In a kicking toy, 20,000 of which are built a year, this lever lets a tension spring turn the hip spindle. Taking the hip axis as datum (forward, up), the spring hangs from (11.5, 92) and has a hook of 1.2 mm wire; it pulls 8 N at rest and 25 N after the spindle has turned 55 degrees and drawn the hook down, and must then give 0.64 N m. The spindle is 8 mm thick with flats 5.5 mm apart, whose normal points forward and 18 degrees up at rest, and the lever fits between a washer 14 mm from the doll's middle and the leg's shaft at 20.25 mm, with the spring's middle at 18.5 mm.

Torque over pull sets the arm, measured square to the spring: 0.64 N m / 25 N is 25.6 mm. The lever must be nearly square to the spring when the spring is fully drawn. So it points almost straight ahead there, and 54 degrees up at rest. The drawn spring leans back 9 degrees, which puts the lever 10 degrees off square, and a length of 26 mm then gives the 25.6 mm.

I die-cast it in zinc, which forms arm, hub and eye together. Only the seat for the flats is broached, to 0.06 mm of play, because slack there would knock at every kick.

The arm is 3.5 mm thick, centred on the spring. It narrows from 9 mm at the axis to 4.4 mm at the eye, as the bending does. At the hub's edge 25 N x 20 mm on a section of 3.5 x 7.9 mm gives about 14 MPa, low enough for zinc under repeated load.

A short collar lengthens the hub to almost 6 mm, which spreads the torque along the flats and leaves 0.3 mm to the washer. The eye is about 2.8 mm wide, so the hook can swivel.

CAD program (CadQuery, mm):

```python
"""Spring lever. The hip axis is z, measured from the doll's middle. The flats' normal lies along x, so the lever is drawn 18 degrees lower than it stands at rest."""

import math
import cadquery as cq


def polar(at, radius, angle):
    return (at[0] + radius * math.cos(math.radians(angle)), at[1] + radius * math.sin(math.radians(angle)))


KICK_REST = 18
SPINDLE_D = 8
SPINDLE_FLATS = 5.5
JOURNAL_PLAY = 0.07
HUB_PLAY = 0.06
LEVER_SLEEVE_D = 11
LEVER_START = 14.3
LEVER_SPAN = (16.75, 20.25)
LEVER_HUB_R = 6
LEVER_L, LEVER_ANGLE, EYE_R, EYE_D = 26, 54, 3.4, 2.8


def post(at, way, d, length, draft):
    """A round post or hole from a place along a way, which narrows by its draft."""
    tip = d / 2 - length * math.tan(math.radians(draft))
    return cq.Solid.makeCone(d / 2, tip, length, cq.Vector(*at), cq.Vector(*way))


def two_flats(start, length, grow=0.0):
    """The spindle's length between its flats, which face along x, made larger by the seat's play."""
    plane = cq.Workplane("XY", origin=(0, 0, start))
    flats = plane.rect(SPINDLE_FLATS + grow, 2 * SPINDLE_D).extrude(length)
    return plane.circle((SPINDLE_D - JOURNAL_PLAY + grow) / 2).extrude(length).intersect(flats)


def spring_lever_casting():
    thickness = LEVER_SPAN[1] - LEVER_SPAN[0]
    swing = LEVER_ANGLE - KICK_REST
    hub, eye = (0, 0), polar((0, 0), LEVER_L, swing)

    # The arm's sides run from 4.5 to 2.2 off its middle line and meet the hub and the eye at these angles
    lean = math.atan2(4.5 - 2.2, LEVER_L)
    hub_angle = 90 - math.degrees(lean + math.acos(4.5 * math.cos(lean) / LEVER_HUB_R))
    eye_angle = 90 - math.degrees(lean - math.acos(2.2 * math.cos(lean) / EYE_R))

    outline = (
        cq.Workplane("XY", origin=(0, 0, LEVER_SPAN[1]))
        .moveTo(*polar(hub, LEVER_HUB_R, swing + hub_angle))
        .threePointArc(polar(hub, LEVER_HUB_R, swing + 180), polar(hub, LEVER_HUB_R, swing - hub_angle))
        .lineTo(*polar(eye, EYE_R, swing - eye_angle))
        .threePointArc(polar(eye, EYE_R, swing), polar(eye, EYE_R, swing + eye_angle))
        .close()
        .val()
    )
    # The arm narrows downwards by its draft
    foot = outline.offset2D(-thickness * math.tan(math.radians(1.5)), "intersection")[0]
    arm = cq.Solid.makeLoft([outline, foot.moved(cq.Location(cq.Vector(0, 0, -thickness)))])

    return (
        cq.Workplane(obj=arm)
        .union(cq.Workplane(obj=post((0, 0, LEVER_SPAN[0]), (0, 0, -1), LEVER_SLEEVE_D, LEVER_SPAN[0] - LEVER_START, 2)))
        .cut(cq.Workplane(obj=post((*eye, LEVER_SPAN[0]), (0, 0, 1), EYE_D + 0.2, thickness, 3)))
    )


result = spring_lever_casting().cut(two_flats(LEVER_START, LEVER_SPAN[1] - LEVER_START, HUB_PLAY))
```
